A robot's mains lead, 16 mm thick, lies in a narrow hinged arm made of two side plates. It needs a lid that keeps rubble off and comes away when the lead is changed.

Measure y backward from the arm's hinge bolt and z from the floor. The side plates' outer faces are 48.1 mm apart. Their upper edges run from (78, 655) up to (236, 699), then slightly down to (452, 687). Spacers between the plates offer an M6 thread on each side at (96, 650) and (437, 678). The site cable's mesh grip hangs on the second one. On the outer face of the robot's left plate sits the head of a clamp's screw, 10.5 mm across, at (250, 686).

It lives outdoors and gets leaned on. 300 a year.

This lid carries nothing but knocks and leaning hands, so 1.9 mm DC01 sheet is enough; it bends easily and is cheap. Under a hand it sinks by about 1 mm at most, until its bends rest on the side plates. 500 N on 80 mm of the roof's length then stress it to 6 x (500 x 48 / 4) / (80 x 1.9²) = 125 MPa, and DC01 yields at 140 MPa or more. It is laser-cut and folded into a shallow cap that sits over the side plates. Bare DC01 rusts outdoors, so the lid is painted, after its cut edges have been broken by 0.3 mm for the hands that lean on it.

The roof follows their upper edges 3 mm above them, because the bends' inner radius is 3 mm and would otherwise ride on the corners. It has one cross bend at the knee, y = 236. A flange that ran past that bend could not be folded, so each side has two flanges that stop just short of each other there.

The flanges are only some 10 mm deep along most of their length. At each spacer one drops into a rounded ear with a 6.6 mm hole, so the screws already needed at the spacers hold the lid too. Four screws free it, and with it the two spacers, so that the lead can be reached from above. The site cable's grip hangs on one of them, so pull the plug and unhook the grip first.

The cap is 48.6 mm wide inside. At the arm's own 48.1 mm it would not go on, because paint on both takes some 0.3 mm. The screws draw its ears in against the side plates.

Behind the knee the left flange passes 2 mm above the head of the clamp's screw, and the right one is cut alike. With its lower edge 2 mm lower at the knee, it would clear the head by only 0.1 mm, which paint and the play in the holes use up. A gap of 1 mm would not do either, as the roof sinks by that much under a hand.

The part in FreeCAD (millimetres):

```python
"""Cable arm top."""

import math
import FreeCAD as App
import Part
from FreeCAD import Vector

T2 = 1.9
T3 = 3.04
BEND_RADIUS = {T2: 3}
CLEARANCE = {6: 6.6}
CABLE_ARM_HALF = 21


def panel(points):
    """A flat face through corners (x, y, z), each with a radius as a fourth number if it is round."""
    corners = []
    for k, p in enumerate(points):
        here, before, after = (Vector(*tuple(q)[:3]) for q in (p, points[k - 1], points[(k + 1) % len(points)]))
        if len(tuple(p)) == 3:
            corners.append((here, None, here))
            continue
        a, b = (before - here).normalize(), (after - here).normalize()
        half, radius = a.getAngle(b) / 2, p[3]
        reach = radius / math.tan(half)
        middle = here + (a + b).normalize() * (radius / math.sin(half) - radius)
        corners.append((here + a * reach, middle, here + b * reach))
    edges = []
    for k, (start, middle, end) in enumerate(corners):
        previous = corners[k - 1][2]
        if (start - previous).Length > 1e-6:
            edges.append(Part.LineSegment(previous, start).toShape())
        if middle is not None:
            edges.append(Part.Arc(start, middle, end).toShape())
    return Part.Face(Part.Wire(edges))


RIGHT = Vector(1, 0, 0)
CABLE_ARM_OUTER = CABLE_ARM_HALF + T3
CAP_HALF = CABLE_ARM_OUTER + 0.25  # inside, with room for the paint on cap and arm
CABLE_ARM_TOP = [(-778, 658), (-936, 702), (-1152, 690)]
CAP_SCREWS = [(-796, 650), (-1137, 678)]


def make_top_sheet():
    """The top between the side bends, bent across at the knee."""
    radius = BEND_RADIUS[T2]
    half = CAP_HALF - radius
    rear, knee, tip = (Vector(-half, *p) for p in CABLE_ARM_TOP)
    up_rear = (knee - rear).cross(RIGHT).normalize()
    up_tip = (tip - knee).cross(RIGHT).normalize()
    outer_knee = knee + (up_rear + up_tip) * (T2 / (1 + up_rear.dot(up_tip)))
    profile = panel([
        rear,
        (*knee, radius),
        tip,
        tip + up_tip * T2,
        (*outer_knee, radius + T2),
        rear + up_rear * T2,
    ])
    return profile.extrude(RIGHT * (2 * half))


def make_flange(side, flange):
    """A side flange and its bend; the first two corners lie on the edge of the top."""
    radius = BEND_RADIUS[T2]
    start, end, after, before = (Vector(side * CAP_HALF, *p[:2]) for p in (flange[0], flange[1], flange[2], flange[-1]))
    length = (end - start).Length
    along = (end - start).normalize()
    up = along.cross(RIGHT).normalize()

    # the flat part begins below the bend
    leg_start, leg_end = before - start, after - end
    low_start = start + leg_start * (-radius / leg_start.dot(up))
    low_end = end + leg_end * (-radius / leg_end.dot(up))
    flat = panel([low_start, low_end, *[(side * CAP_HALF, *p) for p in flange[2:]]])
    flat = flat.extrude(RIGHT * (side * T2))

    # the bend is only as long as both the top and the flange
    edge = start - RIGHT * (side * radius)
    a = edge + along * max(0, (low_start - start).dot(along))
    b = edge + along * min(length, (low_end - start).dot(along))
    section = panel([a, b, b + up * T2, a + up * T2])
    bend = section.revolve(a - up * radius, up.cross(RIGHT * side), 90)
    return [flat, bend]


def make_cable_arm_top():
    """A cap over the lead, with an ear for each screw. Here y runs forward, and the arm's hinge bolt stands at y = -700; z is measured from the floor."""
    rear, knee, tip = CABLE_ARM_TOP
    flanges = [
        [rear, knee, (-934, 692), (-812, 657, 4), (-802, 639, 6), (-784, 637, 6)],
        [knee, tip, (-1151, 668, 4), (-1126, 668, 6), (-1116, 683, 4), (-937, 694)],
    ]  # the second passes 2 mm above the head of the clamp's screw
    pieces = []
    for side in (-1, 1):
        for flange in flanges:
            pieces += make_flange(side, flange)
    part = make_top_sheet().multiFuse(pieces).removeSplitter()
    holes = [
        Part.makeCylinder(CLEARANCE[6] / 2, 4 * CAP_HALF, Vector(-2 * CAP_HALF, *point), RIGHT)
        for point in CAP_SCREWS
    ]
    return part.cut(holes)


result = make_cable_arm_top()
Part.show(result)
```
